Upper body of a palm-sized radio-controlled tracked toy car, 100,000 a year. Millimetres: x forward from midway between the axles, y left, z up from the floor.
- Sits on the chassis at z 21. 2.3 screws from below at x -50, y ±24 and x 42.7, y ±20.3.
- Through its sides at z 21: 11.9 sleeves at x -31.5, 12.4 collars at x 31.5. Tabs 15 wide at x 0, up to z 35.2.
- Traps a 3 mm lamp, flange 3.8, in the seam at the tail.
- Carries a hinge foot at z 26.6, x 27 to 46, 9.8 wide: 2 mm peg at x 29.6, screw with 7 mm head from inside at x 35.2. Lever fins swing beside it, y 5.2 to 6.8, down to z 25.1.
- The lever rests at x -36, z 55.2. Its nose presses the deck at x 48, z 23.5 with 180 N.
- Clears gear cases (x -46 to -17, y ±26.6 to z 39, ±25.1 to z 44.2, 4.4 mm pin bosses to y ±29 at z 34), motors (x -50 to -13, to z 47), motor mounts (z 51.5), the cell bay's roof (x -17 to 40, y ±29.4, z 22.2) and the receiver board (x -11 to 23, y ±19, z 28.7, its plugs to z 39.5).
- Tracks begin at y ±35.5.
- Survives 0.5 m falls.

At this volume the shell is one ABS moulding with 1.3 mm walls and about 1 degree of draft. All side openings are notches that run down to the seam. The shell can therefore be lowered over sleeves, collars and tabs, and the mould's core forms them without slides.

A tall tower at the rear covers the motor mounts, and two arches in each flank make room for the gear cases. The sides stay within y ±32.5, clear of the tracks. Four 5 mm bosses take the screws from below.

The hinge foot stands on a raised seat, 2 mm thick under the screw's head. The well round it is 14.1 mm wide at its floor, which lies at z 24.8 and leaves 0.3 mm under the fins. The lever's nose presses hard on a small spot, so four ribs run under the deck from the seat to the nose. A small pad on the roof meets the lever at rest. Half of the lamp's bore and flange groove lies in the seam face.

CAD program (build123d, mm):

```python
"""Shell."""

import math
from functools import cache
from itertools import accumulate
from build123d import *

WHEELBASE = 63
AXLE_X = WHEELBASE / 2
AXLE_Z = 21
HINGE_X = 43.8
WALL = 1.3
DRAFT, LEAST_DRAFT = 1, 0.6
SLOPE = math.tan(math.radians(DRAFT))
PILOT_D = 1.8
CLEAR_D = 2.6
BOSS_D = 5
FLANGE_D = 7
SEAM_Z = AXLE_Z
HULL_Y = 32.5
BELLY_Z = 5
SHOULDER = [
    (-61.2, 0, 0, 0.6, 23.8, 7.5, 29.5),
    (-60.7, 11, -4, 0.6, 23.8, 7.5, 29.7),
    (-59.2, 20, -20, 0.9, 25, 7.5, 31.5),
    (-56.3, 26.3, -40, 1.8, 29, 7.5, 34),
    (-50.5, 30.4, -64, 1.9, 33.8, 8, 36.8),
    (-41.5, 32.6, -84, 1.4, 37, 9, 39),
    (-30, 33.6, -90, 1.6, 39, 10, 40.5),
    (-16, 34, -90, 1.9, 40.9, 9, 42),
    (2, 34, -90, 2.1, 43.8, 7.5, 45),
    (15, 33.3, -94, 1.7, 44.4, 6.8, 45.7),
    (25.5, 31.2, -103, 1.3, 42.2, 6.3, 43.7),
    (35, 28.2, -110, 1.1, 37.7, 6.4, 39.3),
    (43.3, 24.2, -118, 0.8, 31.8, 6.5, 33.5),
    (48.8, 20.4, -125, 0.6, 26.7, 6.4, 29.2),
    (52, 15.8, -135, 0.5, 23.2, 5.2, 26),
    (53.2, 8.5, -168, 0.5, 22.8, 2.6, 25),
    (53.4, 0, -180, 0.5, 22.8, 2.6, 25),
]
TAIL_X, NOSE_X = SHOULDER[0][0], SHOULDER[-1][0]
VALLEY_WALL = (3, 6.5)  # inward and down from the shoulder's inner edge
DECK = [(-64, 22), (-56, 23.8), (-46, 31), (-32, 37.5), (-16, 40.6), (0, 41.5), (12, 40.6), (22, 37.8), (32, 33), (38, 29), (42, 25.7), (46, 23.8), (50, 23.5), (56, 23.5)]  # x and z of the valley's floor
TOWER = [(-58.7, 0.27, 18.5, 16.4, 52.6), (-57.7, 0.27, 22, 19.1, 53.8), (-54.6, 0.25, 25, 21, 54.5), (-46, 0.15, 26, 21.6, 54.6), (-36, 0.05, 26, 21.6, 54.6), (-25, 0, 26, 21, 54.2), (-14, 0, 26, 17.5, 52), (0, 0, 24, 12, 49), (12, 0, 19, 8.5, 45), (22, 0, 14, 7, 39.5), (29, 0, 11, 6, 32)]
TOWER_R = 3.5
DRUMS = [(-35.5, 15.4, -39, 25, 15, 0), (31.2, 13.3, 34.7, 24.5, 12.4, -24)]
ARCH_X, ARCH_Y, ARCH_Z = 7, 28.9, 44.2  # x to each side of the rear axle
ARCH_A, ARCH_B = 8.6, 6.2  # half width and rise
RIB_PITCH, RIB_R, RIB_Z = 7.5, 1.3, 46
PANEL = [(0.9, 23.2), (16, 23.2), (13.4, 49.5), (0.9, 49.5)]  # y and z of a raised rear panel
PANEL_H = 1.5
HULL_SCREWS = [(x, s * y) for x, y in ((-50, 24), (42.7, 20.3)) for s in (-1, 1)]
COLLAR_D = 12.4
LAMP_D, LAMP_FLANGE_D, LAMP_L = 3, 3.8, 5.2  # 3 mm LED
LAMP_X = TAIL_X + LAMP_L - 0.2
REST_X, REST_Z = -36, 55.2  # where the lever lies on the roof
FIN_BACK = 25.4
FOOT_Y = 4.9
FOOT_Z = 26.6
FOOT_BACK = 27.2
FOOT_SCREW_X = 35.2
FOOT_PEG_X = 29.6
FOOT_PEG_D = 2
FOOT_SEAT = 2
WELL_Y, WELL_Z = 7.3, 24.8  # the fins dip into the deck on both sides of the foot
NOSE_RIB_YS = (5.4, 8.6)  # under the shell's nose
BLOCK_H = 28.4
TAB_W = 15
TAB_T = WALL - 0.15
TAB_Z = AXLE_Z + (BLOCK_H - WALL - TAB_T) / 2
BEARING_D = 11.8
CELL_X = 11.3
BAY_TOP = 21.1
BAY_END = 28.5
ROOF_Z = BAY_TOP + 1.1


def eased(rows, count, by=1):
    """Rows at even steps of their first `by` sizes, on curves through the given rows that never overshoot them."""
    steps = [math.dist(a[:by], b[:by]) for a, b in zip(rows, rows[1:])]
    rates = [[(v - u) / h for u, v in zip(a, b)] for a, b, h in zip(rows, rows[1:], steps)]
    slopes = [rates[0], *([2 * p * q / (p + q) if p * q > 0 else 0 for p, q in zip(a, b)] for a, b in zip(rates, rates[1:])), rates[-1]]
    starts, out = [0, *accumulate(steps)], []
    for i in range(count):
        s = i * starts[-1] / (count - 1)
        k = max(j for j in range(len(steps)) if starts[j] <= s)
        t, h = (s - starts[k]) / steps[k], steps[k]
        out.append([(1 + 2 * t) * (1 - t) ** 2 * a + t * (1 - t) ** 2 * h * p + t * t * (3 - 2 * t) * b + t * t * (t - 1) * h * q for a, b, p, q in zip(rows[k], rows[k + 1], slopes[k], slopes[k + 1])])
    return out


def spline(poles, degree=2):
    spans = len(poles) - degree
    return Edge.make_bspline(poles, [0] * degree + list(range(spans + 1)) + [spans] * degree, degree)


def blended(corners, blend):
    """One smooth edge along a polyline; each corner is rounded over half of `blend` to both sides."""
    corners = [Vector(c) for c in corners]
    poles = [corners[0]]
    for a, b, c in zip(corners, corners[1:], corners[2:]):
        poles += [b + (a - b) * min(blend / (a - b).length, 0.33), b, b + (c - b) * min(blend / (c - b).length, 0.33)]
    return spline(poles + [corners[-1]])


def closed(edge, *corners):
    """A wire of that edge and straight lines back to its start."""
    way = [edge @ 1, *map(Vector, corners), edge @ 0]
    return Wire([edge, *(Edge.make_line(a, b) for a, b in zip(way, way[1:]))])


def polar(r, angle):
    return r * math.cos(math.radians(angle)), r * math.sin(math.radians(angle))


def peg(at, way, d, length, draft=DRAFT):
    """A round boss or core pin: d across at `at`, narrowing along `way`."""
    plane = Plane(at, z_dir=way)
    return Solid.make_cone(d / 2, d / 2 - length * math.tan(math.radians(draft)), length, plane) if draft else Solid.make_cylinder(d / 2, length, plane)


def post(x, y, z0, z1, d, draft=DRAFT):
    """An upright peg, d across at z0 and narrowing toward z1."""
    return peg((x, y, z0), (0, 0, z1 - z0), d, abs(z1 - z0), draft)


def pilot(x, y, z0, z1):
    """The cored hole for a self-tapping screw, with its mouth at z0."""
    return post(x, y, z0, z1, PILOT_D, LEAST_DRAFT)


def pad(xs, ys, z0, z1, draft=DRAFT, r=0.0):
    """A block between two x and two y at z0, narrowing toward z1, with corners of radius r."""
    face, way = Face.make_rect(abs(xs[1] - xs[0]), abs(ys[1] - ys[0])), (0, 0, abs(z1 - z0))
    face = face.fillet_2d(r, face.vertices()) if r else face
    return Plane((sum(xs) / 2, sum(ys) / 2, z0), (1, 0, 0), (0, 0, z1 - z0)) * (Solid.extrude_taper(face, way, draft) if draft else Solid.extrude(face, way))


def about(middle, size):
    return middle - size / 2, middle + size / 2


def prism(corners, way):
    return Solid.extrude(Face(Wire.make_polygon(corners)), way)


def across(row, inward, z):
    x, y = polar(inward, row[2])
    return Vector(row[0] + x, row[1] + y, z)


def plan(z, inward, tail=0.0, nose=0.0):
    """The hull's outline at the seam in eight stretches, set at height z, with each row moved inward by inward(row), and shortened at the tail and the nose."""
    left = [across(r, inward(r), z) for r in eased(SHOULDER, 25, 2)]
    left = [Vector(p.X + tail * max(p.X / left[0].X, 0) ** 2 - nose * max(p.X / left[-1].X, 0) ** 2, p.Y, z) for p in left]
    once = left + [Vector(p.X, -p.Y, z) for p in left[-2:0:-1]]
    ring, steps = 2 * once, len(once) // 8
    way = lambda k: (ring[k + 1] - ring[k - 1]) / 2
    return Wire([Edge.make_spline(ring[k : k + steps + 1], [way(k), way(k + steps)], parameters=list(range(steps + 1)), scale=False) for k in range(steps // 2, len(once), steps)])


def flanks(wall, side):
    """What lies between the hull's flat sides, above (1) or below (-1) the seam."""
    high = 50 if side > 0 else SEAM_Z - BELLY_Z - wall
    return prism([(-100, s * (HULL_Y - wall - SLOPE * h), SEAM_Z + side * h) for s, h in ((1, -wall / 2), (1, high), (-1, high), (-1, -wall / 2))], (200, 0, 0))


def drums(wall):
    left = []
    for x0, r0, x1, y1, r1, angle in DRUMS:
        way = Vector(x1 - x0, y1 - HULL_Y, 0)
        cone = Solid.make_cone(2 * r0 - r1 - wall, 2 * r1 - r0 - wall, 3 * way.length, Plane(Vector(x0, HULL_Y, AXLE_Z) - way, (0, 0, -1), way))
        left.append(cone.split(Plane((x1, y1 - wall, 0), z_dir=(*polar(1, 90 + angle), 0))))
    return left + [drum.mirror(Plane.XZ) for drum in left]


def shoulder(wall):
    sections, foot = [], SEAM_Z - 6
    flip = lambda r, heading: (r[0], -r[1], heading - r[2], *r[3:])
    for row in eased([flip(SHOULDER[1], 0), *SHOULDER, flip(SHOULDER[-2], -360)], 41, 2):
        a, za, b, zb = row[3:]
        toe = a * (foot - SEAM_Z) / (za - SEAM_Z)
        if wall:
            narrow = max(a + 1.8 * wall + 1.6 - b, 0)  # where the shoulder is narrow, its room is lower
            toe, a, za, b, zb = toe + wall, a + wall, za - 1.1 * wall, b - 0.8 * wall + narrow, zb - 1.2 * wall - 0.9 * narrow
        down = 1 - 0.2 * wall
        corners = [(toe, foot), (a, za), (b, zb), (b + down * VALLEY_WALL[0], zb - down * VALLEY_WALL[1]), (b + VALLEY_WALL[0] + 1, foot)]
        sections.append(closed(blended([across(row, *c) for c in corners], 1.3)))
    left = Solid.make_loft(sections).split(Plane.XZ, Keep.BOTTOM)
    return left.fuse(left.mirror(Plane.XZ))


def deck(wall):
    line = Edge.make_spline([(x, -50, z - 1.15 * wall) for x, z in DECK])
    profile = Solid.extrude(Face(closed(line, (DECK[-1][0], -50, 10), (DECK[0][0], -50, 10))), (0, 100, 0))
    return profile & Solid.extrude(Face(plan(SEAM_Z - 5, lambda r: max((r[3] + r[5]) / 2 + 0.4 * wall, r[3] + wall + 1.2))), (0, 0, 40))


def tower(wall):
    sections, foot = [], SEAM_Z - 4
    for k, (x, lean, low, high, top) in enumerate(TOWER):
        x, low, high, top = x + wall * (1.05, 0.8, 0.4, 0)[min(k, 3)], low - 1.05 * wall, high - 1.05 * wall, top - 1.1 * wall
        corners = [(x + lean * (z - SEAM_Z), y, z) for y, z in ((-low, foot), (-high, top), (high, top), (low, foot))]
        sections.append(closed(blended(corners, TOWER_R - wall / 2)))
    return Solid.make_loft(sections[:3], ruled=True).fuse(Solid.make_loft(sections[2:]))  # its rear corners are cut off in two facets


def arches(wall):
    """The twin bulges in each flank of the tower, which make room for the gear cases."""
    a, b, out, foot = ARCH_A - wall, ARCH_B - wall, ARCH_Y - wall, SEAM_Z + 5 - ARCH_Z
    left = [(ARCH_X + a + 0.4, foot), (ARCH_X + a, 0), (ARCH_X + a - 0.1, 0.75 * b), (ARCH_X + 0.3 * a, b), (ARCH_X - 0.3 * a, b), (1.2, 0.58 * b)]
    outline = closed(spline([(-AXLE_X + x, -out, ARCH_Z + z) for x, z in left + [(-x, z) for x, z in left[::-1]]]))
    with BuildPart() as part:
        extrude(Face(outline), 2 * out, dir=(0, 1, 0))
        for s in (1, -1):
            split(bisect_by=Plane((0, s * out, ARCH_Z - 12), z_dir=(0, s, 2 * SLOPE)), keep=Keep.BOTTOM)
        if not wall:
            fillet([e for e in part.edges() if abs(e.center().Y) > out - 2 and e.center().Z > ARCH_Z], 1.1)
            for x, top in ((-RIB_PITCH, RIB_Z), (0, RIB_Z - 1.2), (RIB_PITCH, RIB_Z)):
                for s in (1, -1):
                    with BuildSketch(Plane.XZ.offset(-s * (out - 0.6)).shift_origin((x - AXLE_X, s * (out - 0.6), top))):
                        with BuildLine():
                            tip = CenterArc((0, 0), RIB_R - 0.3, 0, 90)
                            Polyline(tip @ 1, (0, -11), (RIB_R + 0.3, -11), tip @ 0)
                        make_face()
                    revolve(axis=Axis((x - AXLE_X, s * (out - 0.6), 0), (0, 0, 1)))
    return part.part


def panels(wall):
    """The two raised panels of the rear face."""
    x, lean = TOWER[0][:2]
    out = []
    for s in (1, -1):
        wires = []
        for high, edge in ((-0.6, -0.3), (0.7 * PANEL_H, 0.7), (PANEL_H, 1.6)):
            edge, high = edge + 0.9 * wall, high - 1.05 * wall
            wire = Wire.make_polygon([(x + lean * (z - SEAM_Z) - high, s * (y + (edge if y < 5 else -edge)), z) for y, z in ((y, z - (edge if z > 30 else 2.5 * wall)) for y, z in PANEL)])
            wires.append(wire.fillet_2d(3 - edge / 2, wire.vertices().sort_by(Axis.Z)[-2:]))
        out.append(Solid.make_loft(wires, ruled=True))
    return out


@cache
def upper_hull(wall=0.0):
    return shoulder(wall).fuse(deck(wall), tower(wall), arches(wall), *drums(wall), *panels(wall)) & flanks(wall, 1)


def lamp_cheeks(side):
    """Two ribs above (1) or below (-1) the seam that hold the lamp by its flange."""
    return [pad((TAIL_X, LAMP_X + 1.3), (s * 1.1, s * 3.2), SEAM_Z + side * 15, SEAM_Z, LEAST_DRAFT) for s in (-1, 1)]


def lamp_seat():
    """Bore, flange groove and the way for the leads, half in the shell and half in the chassis."""
    return [peg((TAIL_X - 2, 0, SEAM_Z), (1, 0, 0), LAMP_D + 0.1, LAMP_L + 4.5, 0), peg((LAMP_X - 1.1, 0, SEAM_Z), (1, 0, 0), LAMP_FLANGE_D + 0.2, 1.2, 0)]


def notch(x, d, side, ys):
    """A U-shaped notch in a side wall, open toward the seam."""
    return [peg((x, ys[0], SEAM_Z), (0, 1, 0), d, ys[1] - ys[0], 0), pad(about(x, d), ys, SEAM_Z - side, SEAM_Z, 0)]


BOTH_WALLS = [(HULL_Y - 4, HULL_Y + 2), (-HULL_Y - 2, 4 - HULL_Y)]


@cache
def shell_outside():
    plinth = pad((FOOT_BACK - 0.3, HINGE_X + 2), about(0, 2 * FOOT_Y - 0.1), WELL_Z - 1, FOOT_Z)  # the hinge foot's seat
    well = pad((FIN_BACK - 0.9, HINGE_X + 1), about(0, 2 * WELL_Y), WELL_Z + 15, WELL_Z).cut(plinth)
    return upper_hull().cut(well).fuse(post(REST_X, 0, REST_Z - 1.5, REST_Z, 6, 20))


@cache
def shell_hollow():
    with BuildPart() as hollow:
        add(upper_hull(WALL))
        for x, y in HULL_SCREWS:
            add(post(x, y, SEAM_Z + 20, SEAM_Z, BOSS_D + 0.4, LEAST_DRAFT), mode=Mode.SUBTRACT)
        add(pad((FIN_BACK - 0.9 - WALL, HINGE_X + 1), about(0, 2 * (WELL_Y + WALL)), WELL_Z + 15, WELL_Z - WALL), mode=Mode.SUBTRACT)  # round the fins' well
        for y in (s * y for y in NOSE_RIB_YS for s in (-1, 1)):  # ribs from the seat to the nose bear the lever's stop
            add([pad((x, NOSE_X), about(y, 1.5), FOOT_Z + 8, z, LEAST_DRAFT) for x, z in ((FIN_BACK, ROOF_Z + 0.4), (BAY_X[1] + 0.4, SEAM_Z + 0.2))], mode=Mode.SUBTRACT)
        add(lamp_cheeks(1), mode=Mode.SUBTRACT)
    return hollow.part


def shell_openings():
    pilots = [pilot(x, y, SEAM_Z - 0.5, SEAM_Z + (8.7 if x > 0 else 11)) for x, y in HULL_SCREWS]
    axles = [n for x, d in ((-AXLE_X, BEARING_D + 0.3), (AXLE_X, COLLAR_D + 0.3)) for ys in BOTH_WALLS for n in notch(x, d, 1, ys)]
    tabs = [pad(about(0, TAB_W + 1), ys, SEAM_Z - 0.5, TAB_Z + WALL + 0.3) for ys in BOTH_WALLS]
    under_foot = pad((FOOT_BACK + 1, FOOT_SCREW_X + FLANGE_D / 2 + 0.4), about(0, FLANGE_D + 0.5), WELL_Z - WALL - 0.5, FOOT_Z - FOOT_SEAT, r=1)
    foot_holes = [post(x, 0, FOOT_Z - FOOT_SEAT - 0.5, FOOT_Z, d, 0) for x, d in ((FOOT_SCREW_X, CLEAR_D), (FOOT_PEG_X, FOOT_PEG_D + 0.15))]
    return [*pilots, *axles, *tabs, *lamp_seat(), under_foot, *foot_holes]


BAY_X = about(CELL_X, 2 * BAY_END)

with BuildPart() as shell:
    add(shell_outside())
    add(shell_hollow(), mode=Mode.SUBTRACT)
    add(shell_openings(), mode=Mode.SUBTRACT)

result = shell.part
```
